Three copper rings, one a phase, select the transformer's ratio. They need a common carrier on the switch shaft. Heights are measured down from the shaft's bearing boss.

- Shaft: 13.95, ending at 19; a 4 mm cross pin at 9.
- Boss: an O-ring lies in an 18 mm recess in its end, chamfered to 19, and must stay there.
- Rings: 36 outside, 32 inside, 12 high, undersides at 53. Their centres lie 34 from the axis, 120° apart, one square to the pin.
- In each ring a plunger pushes outward: shank 3.9, head 7, from radius 40 to 49. Its 7 mm spring seats at radius 25 and gives 12 N, or 14 N as the ring slips over a contact. Allow 2 mm inward.
- Fixed contacts begin at radius 51.

It swings ±36°; allow 1 N m. Phases differ by up to 1.1 kV. Shaft, pin and boss are earthed, and the rings' insulation from them must bear the winding's 75 kV impulse. Oil reaches 100 °C, drying 110 °C. Make 1,000 a year.

The carrier must insulate three phases from each other and from the shaft, and guide three plungers. I mould it in glass-filled PBT, which does the first by itself and bears the drying heat. Turning and milling six posts on a disc would cost more.

The disc is 94 x 3 and ends 4 short of the contacts. Inside each ring stand two posts, 12 high and 20 apart. The inner one has a 4.1 hole for the shank and takes the spring. The outer one, bored 7.2, guides the head close behind its nose, and lets spring and plunger in from outside. At an inner post's foot the spring causes 14 x 6/29 = 3 MPa.

The hub rises to 0.3 below the boss. Its end is 21 across, so it covers the recess and holds the O-ring in. The rings' tops, at 41, lie 30 below the pin: an impulse puts 75/30 = 2.5 kV on each millimetre, which clean, dry oil bears. The shaft's end is nearer, but 3 mm of hub walls it in. The cross pin drives it: 1 N m puts 57 N on each wall, or 57/(3.7 x 4) = 4 MPa. Bore, guides and pin hole are drilled in a jig, which sets the rings' angles to the pin.

The model, in build123d:

```python
"""Switch rotor. SHAFT_Z, ROTOR_Z and ROTOR_PIN_Z are heights from the cover's top, 21 above the boss's lower end."""

from build123d import *

SPRING_PIN_D = 4  # nominal diameter: that of the drilled hole
MOULD_R, DIAPHRAGM_T = 1, 2  # inside corners of mouldings; the gate's disc in a bore that is drilled
TAP_BOSS_BELOW = 21
TAP_BORE = 14
SHAFT_Z = (-40, 54)
PHASE_ANGLES = (210, 90, 330)  # the middles of the three groups of contacts
HUB_R, ROTOR_R, ROTOR_T, ROTOR_Z, ROTOR_PIN_Z, END_PLAY = 11, 47, 3, -74, -30, 0.3
POST_RS, POST_BORES, POST_T, POST_W, POST_DRAFT = (23, 43), (4.1, 7.2), 4, 11, 0.6  # they guide a plunger at its tail and close behind its nose
ROTOR_H, ROTOR_WAIST = -TAP_BOSS_BELOW - END_PLAY - ROTOR_Z, SHAFT_Z[0] - ROTOR_Z  # the hub's top, and the lower end of its bore
BRIDGE_H = 12
TO_RIGHT = Rot(Y=90)


def outline(points, plane=Plane.XZ):
    """A closed outline through (u, v) or (u, v, corner radius)."""
    with BuildSketch(plane) as sketch:
        with BuildLine():
            Polyline(*[point[:2] for point in points], close=True)
        make_face()
        for u, v, radius in [point for point in points if len(point) == 3]:
            fillet(sketch.vertices().sort_by_distance((u, v))[0], radius)
    return sketch.sketch


def rotor_moulding():
    """The face that carries the contact rings lies on z = 0."""
    bore, web = TAP_BORE / 2, ROTOR_WAIST - DIAPHRAGM_T
    with BuildPart() as rotor:
        revolve(outline([
            (0, ROTOR_WAIST), (bore - 0.4, ROTOR_WAIST), (bore - 0.15, ROTOR_H), (HUB_R - 0.5, ROTOR_H), (HUB_R + 0.5, 0, 2 * MOULD_R),
            (ROTOR_R, 0), (ROTOR_R, -ROTOR_T), (bore + 1.5, -ROTOR_T, ROTOR_T), (bore + 0.5, web), (0, web),
        ]), Axis.Z)
        with BuildSketch():  # two posts guide each plunger
            for radius in POST_RS:
                with PolarLocations(radius, 3, PHASE_ANGLES[0]):
                    RectangleRounded(POST_T, POST_W, MOULD_R)
        extrude(amount=BRIDGE_H, taper=POST_DRAFT)
    return rotor.part


with BuildPart() as rotor:
    add(rotor_moulding())
    Hole(TAP_BORE / 2)
    for radius, bore in zip(POST_RS, POST_BORES):
        with Locations(*[Rot(Z=angle) * Pos(radius, 0, BRIDGE_H / 2) * TO_RIGHT for angle in PHASE_ANGLES]):
            Cylinder(bore / 2, 2 * POST_T, mode=Mode.SUBTRACT)
    with Locations(Plane.YZ * Pos(0, ROTOR_PIN_Z - ROTOR_Z)):
        Hole(SPRING_PIN_D / 2)

result = rotor.part
```
